- Job: carry a hot wafer support from a bracket beside the lamp window, leaking little heat. 475 °C at the axis, 170 °C at the bracket; fluorine plasma.
- Datum: support axis, in the face that lies on a 26 mm collar and on the bracket; y to the bracket, z away from the wafer. Height free: 25 mm.
- A keyed boss enters 3 mm: a cross in an 18 mm circle, bar 7 mm wide along x, arm 6 mm wide along y, centred at x = 0.5 and ending at y = -7.
- Disc springs, 16 mm outside, press with 139 N at z = 9 round an M5 screw. A cap, 18.2 mm, and a 2.4 mm cross rod cover them.
- Bracket: M3 screws at x = ±8.75, y = 125.3; 3 mm dowels at x = ±14.5, y = 128, standing 3 mm proud.
- Keep clear of a square flange corner, tip at y = 130.2, above z = 17, and of a 9 mm wide bracket tongue from y = 130.7. The bracket's cheeks stand beside the fork up to z = 17: inner faces at x = ±16.5 at y = 121, spreading 15° a side to an end wall at y = 140.
- A probe insulator and earth tube, 4 mm wide, run along y up to z = 7.3. The tube starts from a 10.5 mm eye that lies on the boss, round the M5 screw.
- Load: 9.5 N on the axis, plus 10 N at y = -105. 300 a year.

Little heat leak and stiffness at 475 °C point to alumina. The shape is too varied for a die, so it is milled green from a pressed billet, fired, and ground where it fits.

The beam is 7 mm wide and 20 mm high. A 4.4 × 7.7 mm channel, open at the datum face, takes tube and insulator and leaves 1.3 mm walls. The worst moment, about 3.2 N·m, gives 14 MPa.

The hub is 23 mm square. Its socket follows the boss loosely; ground lands 7.12 mm apart do the keying. The spring ledge stands 1.3 mm above the channel's roof. The rod passes through two opposite corners.

The fork spreads to 40 mm, with a 26 mm notch round the flange's corner. Firing may shift it 1.4 mm, so notch, screw holes and dowel holes are finished afterwards from the key. One dowel hole is 0.3 mm longer, because the metal bracket outgrows the ceramic.

The part in build123d (millimetres):

```python
"""Arm. The fired blank has `stock` on faces, ledge and key lands, more in the notch, and no holes in its fork yet."""

from math import radians, tan
from build123d import *

BOSS_D = 18
KEY_W, KEY_R = 7, 1  # the bar of the cross that keys the hub
KEY_PLAY = 0.12  # between raised, ground lands; takes the key at 475 C while the ceramic is still cold
KEY_LAND, KEY_LANDS_APART = 1.7, 13.7
NOSE_W, NOSE_X, TAIL_Y, NOSE_BLEND = 6, 0.5, -7, 2.2  # off centre, so that the arm fits one way only
BOSS_PLAY = 0.2  # a side, to faces that stay as fired
ARM_H = 20
HUB_W, HUB_CORNER, BEAM_W, HUB_BLEND, FORK_BLEND = 23, 2.5, 7, 3, 9
FORK_Y, FORK_TIP_Y, FORK_HALF, FORK_FLARE, FORK_R = 119, 137, 15.7, 15, 1
NOTCH_Y, NOTCH_W, NOTCH_R = 129.8, 26, 4
NOTCH_STOCK = 1.4  # as fired, the notch strays 1% of its distance from the key
CHANNEL_W, CHANNEL_TOP = 4.4, 7.7  # the lead insulator shuts its open side
SOCKET_TOP, HUB_BORE, LEDGE_Z, SPRING_ROOM_D = 3.6, 12.5, 9, 16.4
ARM_SCREWS = [(side * 8.75, 125.3) for side in (-1, 1)]
ARM_SEAT_D, ARM_SEAT_Z = 7.2, 15.3
ARM_SEAT_MOUTH, DRILL_POINT = 4.8, 118  # the seat's drill chamfers the screw hole
ARM_DOWELS = [(side * 14.5, 128) for side in (-1, 1)]
CAP_SEAT_D = 18.6
CAP_SEAT_Z = 14.7
CAP_T = 1.3
CAP_SPRING = (12.2, 18, 0.2, 0.9)  # bore, outside, sheet, fitted height; 1.38 free, 20 N
CAP_Z = CAP_SEAT_Z + CAP_SPRING[3]
ROD_D = 2.4
ROD_PLAY = 0.3
ROD_WAY = (1, 1, 0)
ROD_NOTCH = 0.4
ROD_Z = CAP_Z + CAP_T - ROD_NOTCH + ROD_D / 2
M3_CLEAR = 3.4
DOWEL_CORE = 2.8
DOWEL_SLIP = 3.04
DOWEL_DEPTH = 3.5
DOWEL_DRILL = 4
DOWEL_SLOT = 0.3  # one hole of the fork is so much longer, as the bracket outgrows it
BREAK = 0.3
BEYOND = (Align.CENTER, Align.MIN)


def flank(y, extra=0):
    """A point on the fork's right flank, or `extra` outside it."""
    return FORK_HALF + extra + (y - FORK_Y) * tan(radians(FORK_FLARE)), y


def both_sides(*right):
    return [*right, *[(-x, y) for x, y in reversed(right) if x]]


def corners_at(sketch, y):
    return sketch.vertices().filter_by_position(Axis.Y, y - 0.01, y + 0.01)


def boss_outline(play=0):
    with BuildSketch() as outline:
        Rectangle(2 * BOSS_D, KEY_W + 2 * play)
        with Locations((NOSE_X, TAIL_Y - play)):
            Rectangle(NOSE_W + 2 * play, BOSS_D, align=BEYOND)
        Circle(BOSS_D / 2 + play, mode=Mode.INTERSECT)
        fillet(outline.vertices().sort_by_distance((0, 0))[4:], KEY_R)
        fillet(outline.vertices().sort_by_distance((0, 0))[:4], NOSE_BLEND)
    return outline.sketch


def socket_outline(stock):
    with BuildSketch() as outline:
        add(boss_outline(BOSS_PLAY))
        with GridLocations(KEY_LANDS_APART, KEY_W + KEY_PLAY - 2 * stock + KEY_LAND, 2, 2):
            Rectangle(KEY_LAND, KEY_LAND, mode=Mode.SUBTRACT)
    return outline.sketch


stock = 0

with BuildPart() as arm:
    with BuildSketch(Plane.XY.offset(-stock)) as plan:
        Rectangle(HUB_W, HUB_W)
        chamfer(plan.vertices(), HUB_CORNER)
        Polygon(*both_sides(flank(FORK_Y), flank(FORK_TIP_Y)), align=None)
        with Locations((0, NOTCH_Y + (NOTCH_STOCK if stock else 0))):
            RectangleRounded(NOTCH_W, NOTCH_W, NOTCH_R, align=BEYOND, mode=Mode.SUBTRACT)
        fillet(corners_at(plan, FORK_Y) + corners_at(plan, FORK_TIP_Y), FORK_R)
        Rectangle(BEAM_W, FORK_Y, align=BEYOND)
        for y, blend in ((HUB_W / 2, HUB_BLEND), (FORK_Y, FORK_BLEND)):
            fillet(corners_at(plan, y).filter_by_position(Axis.X, -BEAM_W, BEAM_W), blend)
    extrude(amount=ARM_H + 2 * stock)
    chamfer(arm.edges().group_by(Axis.Z)[-1], BREAK + stock)
    with BuildSketch(Plane.XY.offset(SOCKET_TOP)):
        add(socket_outline(stock))
    with BuildSketch(Plane.XY.offset(CHANNEL_TOP)):
        Rectangle(CHANNEL_W, FORK_TIP_Y, align=BEYOND)
    extrude(amount=-ARM_H, mode=Mode.SUBTRACT)
    with Locations(Plane.XY.offset(ARM_H)):
        CounterBoreHole(HUB_BORE / 2, SPRING_ROOM_D / 2 - stock, ARM_H - LEDGE_Z - stock)
        Hole(CAP_SEAT_D / 2, ARM_H - CAP_SEAT_Z)
    with Locations(Plane((0, 0, ROD_Z - ROD_PLAY / 2), z_dir=ROD_WAY)):
        Hole((ROD_D + ROD_PLAY) / 2, HUB_W)
    if not stock:
        with Locations(Plane.XY.offset(ARM_H)), Locations(ARM_SCREWS):
            Hole(ARM_SEAT_D / 2, ARM_H - ARM_SEAT_Z)
        with Locations(Plane.XY.offset(ARM_SEAT_Z)), Locations(ARM_SCREWS):
            CounterSinkHole(M3_CLEAR / 2, ARM_SEAT_MOUTH / 2, counter_sink_angle=DRILL_POINT)
        with Locations(ARM_DOWELS):
            Hole(DOWEL_CORE / 2, DOWEL_DRILL)
        with BuildSketch():
            with Locations(ARM_DOWELS[0]):
                SlotCenterToCenter(DOWEL_SLOT, DOWEL_SLIP)
            with Locations(ARM_DOWELS[1]):
                Circle(DOWEL_SLIP / 2)
        extrude(amount=DOWEL_DEPTH, mode=Mode.SUBTRACT)

result = arm.part
```
